A heat sink closes a 380 × 136 mm window in the back plate of an outdoor inverter, and this seal keeps rain, jets of water and salt air in the fan duct behind from reaching the electronics in front (IP66). It lies in a groove in the sink's face, 4.6 mm wide and 2.4 mm deep, whose middle line is a rectangle of 408 × 184 mm with 12 mm corners, centred on the window; ten M5 screws, at 94 mm pitch in two rows 80 mm above and below the centre, pull plate and sink together metal to metal. The air is at -30 to 60 °C and the sink is to stay below 90 °C, and 20,000 seals are needed a year.

Where the screws hold plate and sink metal to metal, the groove's depth fixes the squeeze, however hard they are turned. A section 3 mm high in a 2.4 mm groove is pressed by 0.6 mm, a fifth of its height.

With the ten screws alone, the short sides miss this. Their screws are 160 mm apart, and the rubber, which pushes with roughly 3 N per mm of its length, bows the 3 mm aluminium plate off the sink. On a strip of plate 80 mm wide with its ends held fast, the full push would give 3 × 160⁴ / (384 × 70,000 × 180) = 0.4 mm. As the rubber eases, the bow settles near 0.25 mm and leaves 0.35 mm of squeeze, 12% instead of 20%, and less if the ends give. So I ask the designers of the back plate and the heat sink for one more M5 screw in the middle of each short side, 196 mm from the centre, where it fits between window and groove: a 5.5 mm hole in the plate and a thread 9 mm deep in the sink. That halves the span and cuts the bow to a sixteenth, 0.4 / 16 = 0.03 mm, which leaves 0.57 mm of squeeze, or 19%. The seal itself needs no change for it, but until plate and sink have both screws, its short sides stay at 12% at best.

Rubber changes shape but hardly volume, so it needs room to spread. At 3 mm wide it fills 3 × 3 / (4.6 × 2.4) = 82% of the groove and swells to about 3.75 mm, clear of both walls together. A strip as wide as the groove would have nowhere to go and would hold the faces apart.

The frame runs outside the ten screws and the two I ask for, so their holes open only into the dry side and need no seals of their own.

EPDM stands weather, salt and this range of temperature. The frame is cut whole from 3 mm sheet on a steel-rule die, which leaves no joint to leak; the rounded corners follow the groove.

CAD program (CadQuery, mm):

```python
"""Sink gasket."""

import cadquery as cq

GASKET_W = 3
GASKET_T = 3
SINK_SEAL = (408, 184, 12)


def ring(width, height, radius, wall, thickness):
    """A rounded frame by its outer sizes."""
    outer = (
        cq.Workplane("XY")
        .box(width, height, thickness, centered=(True, True, False))
        .edges("|Z")
        .fillet(radius)
    )
    inner = (
        cq.Workplane("XY")
        .box(width - 2 * wall, height - 2 * wall, thickness, centered=(True, True, False))
        .edges("|Z")
        .fillet(max(radius - wall, 1))
    )
    return outer.cut(inner)


def track(path, width, thickness):
    """A rounded frame about its middle line: a gasket or its groove."""
    return ring(path[0] + width, path[1] + width, path[2] + width / 2, width, thickness)


result = track(SINK_SEAL, GASKET_W, GASKET_T)
```
